Rain must stay out of an outdoor electrical box (IP54, -25 to 40 °C) where a 2.5 mm clear plastic cover closes a steel rim 18 mm wide round an opening of 224 x 226. From the opening's centre, eight M4 screws sit at x = 0 and ±119.5, y = 0 and ±120.5 (none in the middle), each with a bonded sealing washer under its head and in a sleeve 7 mm across that stops the cover 2 mm above the steel; a stiffening lip on the cover, 222 x 224 outside, dips into the opening. The seal is stuck to the cover and must not bow it much between screws 120 mm apart, and 4,000 are used each year.

The cover is the weak partner here: foam that pushes hard lifts the plastic between the screws and opens the joint. So the seal is soft closed-cell foam, 15 to 35 kPa at 25% squeeze, and only 4 mm wide. At that squeeze the frame, without its eyes, pushes with at most 920 × 4 × 0.035 = about 130 N.

It lies right beside the cover's lip, where the plastic is stiffest, with an inner opening of 225 x 227. At 3 mm thick it is squeezed by a third at the sleeves. Midway between screws the squeeze may creep to about 20%, which a spray test on aged samples must check.

Round each screw the frame widens to an eye of 15 mm with a 7.2 hole, so that water in the joint cannot reach the screw and follow its thread into the box. From above, the washer under the screw's head keeps it out. The narrowest web there is 3.4 mm, enough for a steel-rule die to cut cleanly. One stroke makes the whole frame, without joints at the corners.

The model, in FreeCAD:

```python
"""Gasket. A narrow frame beside the cover's stiff lip, with an eye round each screw."""

import math

import FreeCAD as App
import Part
from FreeCAD import Vector

BODY_W = 260
FLOOR_Y = 12
CEILING_Y = 274
RIM_W = 18
COVER_Y = (FLOOR_Y + CEILING_Y) / 2
OPENING_W, OPENING_H = BODY_W - 2 * RIM_W, CEILING_Y - FLOOR_Y - 2 * RIM_W
RIM_SCREW_IN = 10.5
COVER_SCREWS = [(i * (BODY_W / 2 - RIM_SCREW_IN), j * (COVER_Y - FLOOR_Y - RIM_SCREW_IN)) for i in (-1, 0, 1) for j in (-1, 0, 1) if i or j]
FOAM = 3
GASKET_OPENING, GASKET_W, GASKET_EYE = (OPENING_W + 1, OPENING_H + 1), 4, 15
SLEEVE_D = 7
FILLET = 2
EYE_OUT = BODY_W / 2 - RIM_SCREW_IN - GASKET_OPENING[0] / 2 - GASKET_W  # eye centres outside the frame's edge


def holes(shape, deep, *groups):
    """Through holes in a wall, each group a diameter and its places."""
    return shape.cut([Part.makeCylinder(d / 2, deep, Vector(x, y, 0)) for d, places in groups for x, y in places])


def blend(eye, along, out):
    """Fillet between an eye and the frame's edge: its points on the eye, midway and on the edge."""
    reach = GASKET_EYE / 2 + FILLET
    drop = EYE_OUT - FILLET
    centre = eye + along * math.sqrt(reach**2 - drop**2) - out * drop
    to_eye = (eye - centre).normalize()
    middle = (to_eye - out).normalize()
    return centre + to_eye * FILLET, centre + middle * FILLET, centre - out * FILLET


# The eyes counterclockwise, and the straight side from each to the next
eyes = [Vector(x, y, 0) for x, y in sorted(COVER_SCREWS, key=lambda p: math.atan2(p[1], p[0]))]
sides = []
for a, b in zip(eyes, eyes[1:] + eyes[:1]):
    along = (b - a).normalize()
    out = along.cross(Vector(0, 0, 1))
    sides.append((out, blend(a, along, out), blend(b, along * -1, out)))

outline = []
for i, eye in enumerate(eyes):
    last_out, _, (eye_start, _, _) = sides[i - 1]
    out, (eye_end, leave_mid, line_start), (next_eye, enter_mid, line_end) = sides[i]
    eye_mid = eye + (last_out + out).normalize() * (GASKET_EYE / 2)
    outline += [
        Part.Arc(eye_start, eye_mid, eye_end).toShape(),
        Part.Arc(eye_end, leave_mid, line_start).toShape(),
        Part.LineSegment(line_start, line_end).toShape(),
        Part.Arc(line_end, enter_mid, next_eye).toShape(),
    ]
gasket = Part.Face(Part.Wire(outline)).extrude(Vector(0, 0, FOAM))

w, h = GASKET_OPENING
opening = Part.makeBox(w, h, FOAM, Vector(-w / 2, -h / 2, 0))
opening = opening.makeFillet(FILLET, [e for e in opening.Edges if e.BoundBox.ZLength > FOAM / 2])
gasket = gasket.cut(opening)
gasket = holes(gasket, FOAM, (SLEEVE_D + 0.2, COVER_SCREWS))

result = gasket.removeSplitter()
Part.show(result)
```
